This is the wearing surface of a pool cleaner's scrubbing roller. Owners replace it by hand, with the roller still in the machine.

- Core: a plastic tube, 42.16 mm outside, 262 mm long, held at both ends.
- End flanges on the tube, 48.2 mm across, leave exactly its length free.
- The axis runs 36.6 mm above the pool floor. The surface should just wipe the floor and give way to grit, tile edges and steps.
- The hood over the roller has a radius of 40 mm.
- 107 rpm in both directions; 0.3 N m in work. It must not creep round the tube.
- Chlorinated water, sun in storage.
- 100,000 a year.

With both tube ends held, nothing can be slid on, so the sleeve is split along its length and wraps round. It closes with six T-shaped tabs: necks 13.4 mm wide, heads 21.4 mm, each pushed in its matching cut-out. Soft TPE bends enough for thumbs to do it, and is injection moulded round a mandrel: the fins bend out of their cavities as the mould opens, and the split sleeve peels off the mandrel.

The wall is 2.5 mm. The bore is 2.5 % smaller than the tube, so the closed sleeve grips. The tabs' 1.2 mm of play takes up part of that and leaves about 1.6 % of stretch. With a modulus near 4 MPa and a wet friction of 0.2, I estimate that it holds about 1 N m.

Fourteen fins reach a diameter of 74 mm as moulded. The tube opens the bore by 1.05 mm and carries them out to about 75 mm. There they wipe the floor by 0.9 mm and clear the hood by 2.5 mm. Each tapers from 1.5 to 0.9 mm, so it bends toward the tip. Seventeen slits cut it into 18 fingers that give way one by one over grit. The tabs carry their own fingers, so the row of fins isn't broken at the joint.

The model, in FreeCAD:

```python
"""Brush sleeve. Rows of slit fins. It is wrapped round the tube and locked by tabs, so that it is changed without tools."""

import FreeCAD as App
import Part
from FreeCAD import Vector

BRUSH_D = 74
BRUSH_LONG = 262
FINS = 14
FIN_SLITS = 17
TUBE_D = 42.16
FIN_T, SLIT, BRUSH_LOCKS = (1.5, 0.9), 1.2, (1, 4, 7, 10, 13, 16)  # a fin at root and tip; the fingers of one fin that carry the sleeve's tabs
SLEEVE_BORE = 0.975 * TUBE_D  # stretched over the tube


def block(x, y, z):
    return Part.makeBox(x[1] - x[0], y[1] - y[0], z[1] - z[0], Vector(x[0], y[0], z[0]))


def sleeve_edge(grow):
    """One edge of the sleeve with its T-shaped tabs, seen along the first fin."""
    step, radial = BRUSH_LONG / (FIN_SLITS + 1), (TUBE_D / 2 - 4, BRUSH_D)
    parts = [((-5.7, -5.7 + grow), 0, BRUSH_LONG)] * (grow > 0)
    for z in ((k + 0.5) * step - BRUSH_LONG / 2 for k in BRUSH_LOCKS):
        parts += [((-5.7, 4), z, (step - SLIT) / 2), ((2.8 - grow, 6.4 + grow), z, step / 2 + 3.4)]
    return [block(radial, y, (z - half - grow, z + half + grow)) for y, z, half in parts]


def turned(shape, k):
    """A shape moved from the first fin to fin k."""
    return shape.rotated(Vector(0, 0, 0), Vector(0, 0, 1), 360 * k / FINS)


core, step, (root, tip) = TUBE_D / 2 + 2, BRUSH_LONG / (FIN_SLITS + 1), FIN_T
slits = [(k + 1) * step - BRUSH_LONG / 2 for k in range(FIN_SLITS)]
slit_blocks = [block((core + 3, BRUSH_D), (-2, 2), (z - SLIT / 2, z + SLIT / 2)) for z in slits]
locked = FINS // 4

bottom = -BRUSH_LONG / 2
corners = [(core - 0.5, -root / 2), (BRUSH_D / 2, -tip / 2), (BRUSH_D / 2, tip / 2), (core - 0.5, root / 2)]
profile = Part.makePolygon([Vector(x, y, bottom) for x, y in corners + corners[:1]])
fin = Part.Face(profile).extrude(Vector(0, 0, BRUSH_LONG))
slit_fin = fin.cut(slit_blocks)

# the fin with the tabs is slit later, in one cut with the sleeve's edge
fins = [turned(fin if k == locked else slit_fin, k) for k in range(FINS)]
body = Part.makeCylinder(core, BRUSH_LONG, Vector(0, 0, bottom)).multiFuse(fins).removeSplitter()
body = body.cut(Part.makeCylinder(SLEEVE_BORE / 2, BRUSH_LONG + 2, Vector(0, 0, bottom - 1)))

edge, *tabs = sleeve_edge(SLIT)
gap = edge.multiFuse(tabs + slit_blocks).cut(sleeve_edge(0)).removeSplitter()

result = body.cut(turned(gap, locked))
Part.show(result)
```
